An optical encoder's aluminium disc, 26 mm across with an 8 mm bore and 0.5 mm thick, has to be carried on the tail of a motor shaft at 6,000 rpm. Taking the shaft's end face as zero and outward as positive, the tail is 5.99 mm in diameter with an M3 thread in its end, the sensor's face is at +5.9 mm and must stand 1.5 mm off the disc, and the circuit board is at +6.8 mm. Fixed parts leave an 11 mm hole up to -4.3 mm and an 11.5 mm hole from -0.1 to +1.5 mm. The sensor bears 0.4 mm of error sideways and 0.5 mm in its gap; 30,000 a year.

Sensor face, gap and disc thickness put the disc's seat 3.9 mm beyond the shaft's end. A small turned hub bridges that distance. It is 6061-T6, which expands with the aluminium disc.

A 6 H7 bore takes 4.5 mm of the tail and bottoms on the shaft's end face, so height comes from one flat contact and not from a press. The barrel is 10 mm across and clears the 11 mm hole by 0.5 mm all round. Beyond the fixed parts it widens to a 15 mm flange, 1.5 mm thick, on which the disc is bonded. A 7.98 h7 spigot centres the disc and stands 0.3 mm above it.

One M3 screw holds the hub through a 2.3 mm web. Its head sits in a 6 mm counterbore inside the spigot and stays 1.5 mm below the board. Seat and spigot are finished in a collet, so the disc runs true well within what the sensor bears.

The part in build123d (millimetres):

```python
"""Code disc hub.

Drawn with z outward from the hub's mouth, which lies 4.5 mm inward of the shaft's end face.
Names that end in _Z are stations along the shaft from the motor's mounting face; the shaft ends at 119.
"""

from build123d import *

M3_CLEAR = 3.4
LEAD_IN = 0.4
TAIL_END_Z = 119
PLATE_Z = 115.5
RECESS_DEPTH = 0.8
HOLDER_H = 11.1
RECEIVER_H = 0.9
OPTICAL_GAP = 1.5
CODE_T = 0.5
CODE_HUB_D, CODE_HUB_BORE, CODE_HUB_Z, CODE_HUB_WEB = 10, 6, 114.5, 2.3
CODE_FLANGE_D, CODE_FLANGE_T, CODE_SPIGOT_D, CODE_SPIGOT_H = 15, 1.5, 7.98, 0.8
HOLDER_Z = PLATE_Z - RECESS_DEPTH
BOARD_Z = HOLDER_Z + HOLDER_H
CODE_Z = BOARD_Z - RECEIVER_H - OPTICAL_GAP - CODE_T


def level(z):
    return Plane.XY.offset(z)


def half_section(points):
    """A closed (radius, z) outline, to be revolved about z."""
    with BuildSketch(Plane.XZ) as sketch:
        with BuildLine():
            Polyline(*points, close=True)
        make_face()
    return sketch.sketch


def code_hub_outline():
    """(radius, z) of the outside, from the mouth to the spigot that centres the disc."""
    seat, spigot = CODE_Z - CODE_HUB_Z, CODE_SPIGOT_D / 2
    return [(CODE_HUB_D / 2, 0), (CODE_HUB_D / 2, seat - CODE_FLANGE_T), (CODE_FLANGE_D / 2, seat - CODE_FLANGE_T), (CODE_FLANGE_D / 2, seat),
            (spigot, seat), (spigot, seat + CODE_SPIGOT_H - 0.3), (spigot - 0.3, seat + CODE_SPIGOT_H)]


outline, floor = code_hub_outline(), TAIL_END_Z - CODE_HUB_Z
with BuildPart() as hub:
    revolve(half_section([(0, 0), *outline, (0, outline[-1][1])]), Axis.Z)
    with Locations(Plane.XY.rotated((180, 0, 0))):
        CounterSinkHole(CODE_HUB_BORE / 2, CODE_HUB_BORE / 2 + LEAD_IN, floor, counter_sink_angle=90)
    with Locations(level(outline[-1][1])):
        CounterBoreHole(M3_CLEAR / 2, CODE_HUB_BORE / 2, outline[-1][1] - floor - CODE_HUB_WEB)

result = hub.part
```
